- Pivot pin for the rods that keep a robot's hand level.
- Datum: the middle plane of the rod's bearing, z = 0. The bearing is a 3207, 35 × 72 × 27 mm; the pin carries its inner ring.
- Next comes a loose spacer from z = 13.5 to 22, then the host casting or lever, 25 thick, from 22 to 47, with a 35 bore.
- A KM7 lock nut (M35 × 1.5, 8 thick) bears on the host at z = 47 and clamps the whole stack.
- On the other side, the eye round the bearing leaves a 64 bore.
- Worst load: 17.7 kN across the pin at z = 0, when a collision clamp elsewhere slips. The pin is held at the host only.
- The pin must be kept from turning while the nut is tightened.
- 800 a year.

Held at one end only, the pin is a short cantilever. At the host's face it bends with 17.7 kN × 22 mm = 389 N m, which is 92 MPa in a 35 mm section. 42CrMo4 carries that with plenty in hand for repeated loads.

The seat is ground to 34.98 mm through ring, spacer and host. A head 46 mm in diameter and 8 thick bears on the bearing's inner ring and sits inside the eye's 64 mm bore. Tightening the nut therefore clamps ring, spacer and host into one solid stack.

The thread starts behind a 4 mm relief at z = 42 to 46, inside the host and away from the greatest bending. It runs 3 mm past the nut. The overall length is 79.5 mm.

Two 6 mm holes in the head, 25 mm apart, take a pin spanner, because there is no room beside the head for flats. The pin is turned from bar, then ground on the seat.

The model, in build123d:

```python
"""Link pin."""

import math
from typing import NamedTuple
from build123d import *

LEAD_IN = 0.8
EDGE_BREAK = 0.4  # on the cut edges of pieces that are too large to tumble
SLIP, PILOT_PLAY = 0.02, 0.04  # taken off shafts and spigots
PITCH = {3: 0.5, 4: 0.7, 5: 0.8, 6: 1, 8: 1.25, 10: 1.5, 12: 1.75, 16: 2, 20: 2.5}
UP = (0, 0, 1)
DOWN = (0, 0, -1)
PILOT_H = 6
ROD_BEARING = (35, 72, 27)  # 3207-2RS
PIN_NUT = (35, 1.5, 52, 8)


def grid(xs, ys, zs):
    return [(x, y, z) for x in xs for y in ys for z in zs]


def both(v):
    return -v, v


def facing(at, up):
    return Plane(at, z_dir=up).location


def outline(corners):
    """A polygon of (x, y) or (x, y, corner radius), as a face that looks along +z."""
    with BuildSketch() as sketch:
        Polygon(*[c[:2] for c in corners], align=None)
        for x, y, r in (c for c in corners if len(c) == 3):
            fillet(sketch.vertices().sort_by_distance((x, y, 0))[0], r)
    face = sketch.face()
    return face if face.normal_at().Z > 0 else -face


def block(xs, ys, zs):
    return Solid.make_box(xs[1] - xs[0], ys[1] - ys[0], zs[1] - zs[0], Plane((xs[0], ys[0], zs[0])))


def turned(profile):
    """A profile of (radius, z) or (radius, z, corner radius), revolved about z."""
    with BuildPart() as part:
        revolve(Plane.XZ * outline(profile), Axis.Z)
    return part.part


def tube(inside, outside, low, high):
    return turned([(inside / 2, low), (outside / 2, low), (outside / 2, high), (inside / 2, high)])


class Cut(NamedTuple):
    """A machined feature, at each of its points; up points out of the metal.
    face, spigot: the points lie on the finished face, and depth is the stock above it.
    back: the same for a face that looks away from the tool, behind a bore.
    lead: the lead-in alone, of a bore that is made from its other end.
    edge: the chamfer round a faced boss; depth is its size, and inner the angle about +x that is left out.
    flat: d wide along x, and inner long. For it and all others the points are the mouths.
    inner: the hole that is there already; for a sink, the diameter of its mouth; for a face, a spigot or a ring groove, what is left as it is.
    broken: a countersink breaks the edge of a mouth that stays open."""
    name: str
    kind: str
    up: tuple
    at: list
    d: float
    depth: float
    inner: float = 0
    broken: bool = False


def tap_drill(cut):
    """Diameter and full depth of the hole under a thread."""
    return round(cut.d - PITCH[cut.d], 1), cut.depth + 3 * PITCH[cut.d]


def spigot_radius(cut):
    return (cut.inner - PILOT_PLAY) / 2


def room_of(cut):
    """What one feature takes away, with its mouth at the origin."""
    r, h, lead = cut.d / 2, cut.depth, LEAD_IN
    if cut.kind == "flat":
        return block(both(r), both(cut.inner / 2), (-h, 0))
    if cut.kind == "back":
        return turned([(0, 0), (r, 0), (r, -h - 1), (0, -h - 1)])
    if cut.kind == "face":
        return tube(cut.inner, cut.d, 0, h + 1)
    if cut.kind == "spigot":
        s = spigot_radius(cut)
        return turned([(s, 0), (r, 0), (r, h + 1), (s - lead, h + 1), (s - lead, PILOT_H), (s, PILOT_H - lead)])
    if cut.kind == "ring":
        return tube(cut.inner, cut.d, -h, 0)
    if cut.kind == "tap":
        core, deep = tap_drill(cut)
        return turned([(0, 1), (r, 1), (r, -h), (core / 2, -h), (core / 2, -deep), (0, -deep - 0.18 * core)])
    if cut.kind == "blind":
        return turned([(0, 1), (r, 1), (r, -h), (0, -h - 0.6 * r)])
    if cut.kind == "seat":
        return turned([(0, 1), (r + lead, 1), (r + lead, 0), (r, -lead), (r, -h), (0, -h)])
    if cut.kind == "lead":
        return turned([(0, 0), (r + lead, 0), (r, -lead), (0, -lead)])
    if cut.kind == "edge":
        with BuildPart() as part:
            revolve(Rot(0, 0, cut.inner / 2 + 180 * (cut.up == DOWN)) * Plane.XZ.location * outline([(r - h - 1, 1), (r + 0.5, -h - 0.5), (r + 0.5, 1)]), Axis.Z, 360 - cut.inner)
        return part.part
    if cut.kind == "sink":
        return turned([(0, 0), (cut.inner / 2, 0), (r, r - cut.inner / 2), (r, -h), (0, -h)])
    over = 0 if cut.kind == "groove" else 1
    return turned([(0, over), (r, over), (r, -h), (0, -h)])


def machine(cuts):
    """Takes a list of features out of the part that is being built."""
    rooms = []
    for cut in cuts:
        room = room_of(cut)
        if cut.broken:
            room += turned([(0, 0), (cut.d / 2 + EDGE_BREAK, 0), (0, -cut.d / 2 - EDGE_BREAK)])
        rooms += [facing(at, cut.up) * room for at in cut.at]
    add(rooms, mode=Mode.SUBTRACT)


HOST_T = 25
PIN_HEAD = (46, 8)
PIN_SPACER_W = 8.5
HOST_Z = ROD_BEARING[2] / 2 + PIN_SPACER_W  # from a rod's plane to the piece that carries its pin
ROD_SHOULDER = -ROD_BEARING[2] / 2


def chamfered(points, at, size=LEAD_IN):
    """The profile with the corners numbered in at broken at 45 degrees."""
    out = []
    for k, p in enumerate(points):
        toward = lambda q: tuple(a + (b - a) * size / math.dist(p, q) for a, b in zip(p, q))
        out += [toward(points[k - 1]), toward(points[(k + 1) % len(points)])] if k in at else [p]
    return out


def threaded_end(nut, face, way):
    """From a shaft's seat out to its tip: lead-in, relief, thread and chamfer for a lock nut that bears at z = face."""
    d, pitch, _, thick = nut
    seat, root, tip = (d - SLIP) / 2, d / 2 - 0.8 * pitch, face + way * (thick + 3)
    return [(seat, face - way * 5.5), (seat - 0.5, face - way * 5), (root, face - way * 5), (root, face - way), (d / 2, face - way), (d / 2, tip - way * pitch), (d / 2 - pitch, tip), (0, tip)]


LINK_PIN_NUT_Z = HOST_Z + HOST_T


def pin_profile(bearing, nut_face, head_end=None):
    """A rod pin about its rod's plane: the head toward -z, the nut toward +z."""
    r, face = (PIN_HEAD[0] - SLIP) / 2, -ROD_SHOULDER - bearing
    end = head_end or face - PIN_HEAD[1]
    return [*chamfered([(0, end), (r, end), (r, face), ((ROD_BEARING[0] - SLIP) / 2, face)], (1, 2)), *threaded_end(PIN_NUT, nut_face, 1)]


def spanner_holes(profile, up):
    """A pin spanner holds a shaft by these while its nut is tightened."""
    end = (max if up == UP else min)(z for _, z in profile)
    return [Cut("spanner holes", "blind", up, grid(both(12.5), [0], [end]), 6, 6)]


LINK_PIN = pin_profile(ROD_BEARING[2], LINK_PIN_NUT_Z)
profile = LINK_PIN
holes = spanner_holes(LINK_PIN, DOWN)

with BuildPart() as part:
    add(turned(profile))
    machine(holes)

result = part.part
```
